The relief valve of a stovetop espresso maker needs its housing. Zero is the underside of the housing's head; plus is outward, minus is into the boiler.

- Fits from outside through a 1 mm copper ring (8.2 x 11.4 mm), a 0.9 mm wall with an 8.2 mm hole, and a 4 mm nut, M8 x 1. Tightened to 2.5 N m with a spanner.
- Houses a plunger with a 4.4 mm collar and a soft 90° cone, 4 mm across. The cone's wide end lies at -6.3 when shut.
- The spring presses with 1.95 N; the valve must open at about 2.4 bar.
- The spring's outer end rests on a disc at +3: 6.9 mm across, 0.8 mm thick, with two flats 4 mm apart. The disc must stay in for good.
- Steam leaves past the collar and the flats.
- Wet, up to 150 °C, in contact with drinking water. 200,000 a year.

C260 brass has no added lead, which suits drinking water, and the body is turned from 10 mm hexagon bar so that the spanner flats come with the stock.

The wall, ring and nut take up 5.9 mm; the 7.5 mm shank passes them by 1.6 mm.

The opening pressure sets the seat. 1.95 N at 0.24 MPa needs 8 mm², a circle of 3.2 mm. The inlet is therefore 3 mm, with a 0.2 mm chamfer opening to 3.4 mm, and the cone seals on that band. The 5.2 mm bore leaves 0.4 mm all round the collar for steam.

Near the head the bore widens to 6 mm, then to 7 mm at +3. That makes a 0.5 mm ledge for the disc, and steam passes between its flats and the bore. A thin lip is staked over the disc, so no thread or extra ring is needed.

CAD program (CadQuery, mm):

```python
"""Valve body. The crown's lip is staked over the retainer."""

from math import radians, tan
import cadquery as cq

VALVE_AF = 10
HEX_H = 3.6
HEX_CHAMFER = 30
CROWN_D = 8.2
CROWN_H = 4.4
MOUTH_D = 6
RETAINER_D = 7
RETAINER_T = 0.8
RETAINER_Z = 3
VALVE_D = 8
SHANK_L = 7.5
SHANK_CHAMFER = 0.65
BORE_D, INLET_D, VALVE_SEAT, SEAT_CHAMFER, VENT_Z = 5.2, 3, -6.5, 0.2, 1
UNSTAKED_H = CROWN_H + (CROWN_H - RETAINER_Z - RETAINER_T) * (RETAINER_D**2 - MOUTH_D**2) / (CROWN_D**2 - RETAINER_D**2)


def hexagon(af, height):
    """A hexagon from z = 0 up, chamfered at both ends."""
    r, drop = af / 2, 1.5 * tan(radians(HEX_CHAMFER))
    envelope = (
        cq.Workplane("XZ")
        .polyline([(0, 0), (r - 0.2, 0), (r + 1.3, drop), (r + 1.3, height - drop), (r - 0.2, height), (0, height)])
        .close()
        .revolve(360, (0, 0, 0), (0, 1, 0))
    )
    return (
        cq.Workplane("XY")
        .transformed(rotate=(0, 0, 30))
        .polygon(6, af, circumscribed=True)
        .extrude(height)
        .intersect(envelope)
    )


def cylinder(d, height, z=0):
    """A cylinder on the Z axis, from z up."""
    return cq.Workplane("XY", origin=(0, 0, z)).circle(d / 2).extrude(height)


staked = True

seat = cq.Solid.makeCone(
    INLET_D / 2, INLET_D / 2 + SEAT_CHAMFER, SEAT_CHAMFER, pnt=cq.Vector(0, 0, VALVE_SEAT - SEAT_CHAMFER)
)

body = (
    hexagon(VALVE_AF, HEX_H)
    .union(cylinder(CROWN_D, CROWN_H if staked else UNSTAKED_H))
    .union(cylinder(VALVE_D, SHANK_L, -SHANK_L))
    .faces("<Z").edges().chamfer(SHANK_CHAMFER)
    .faces("<Z").workplane().hole(INLET_D)
    .cut(cylinder(BORE_D, RETAINER_Z - VALVE_SEAT, VALVE_SEAT))
    .cut(cq.Workplane(obj=seat))
    .cut(cylinder(MOUTH_D, CROWN_H, VENT_Z))
    .cut(cylinder(RETAINER_D, RETAINER_T if staked else CROWN_H, RETAINER_Z))
)

result = body
```
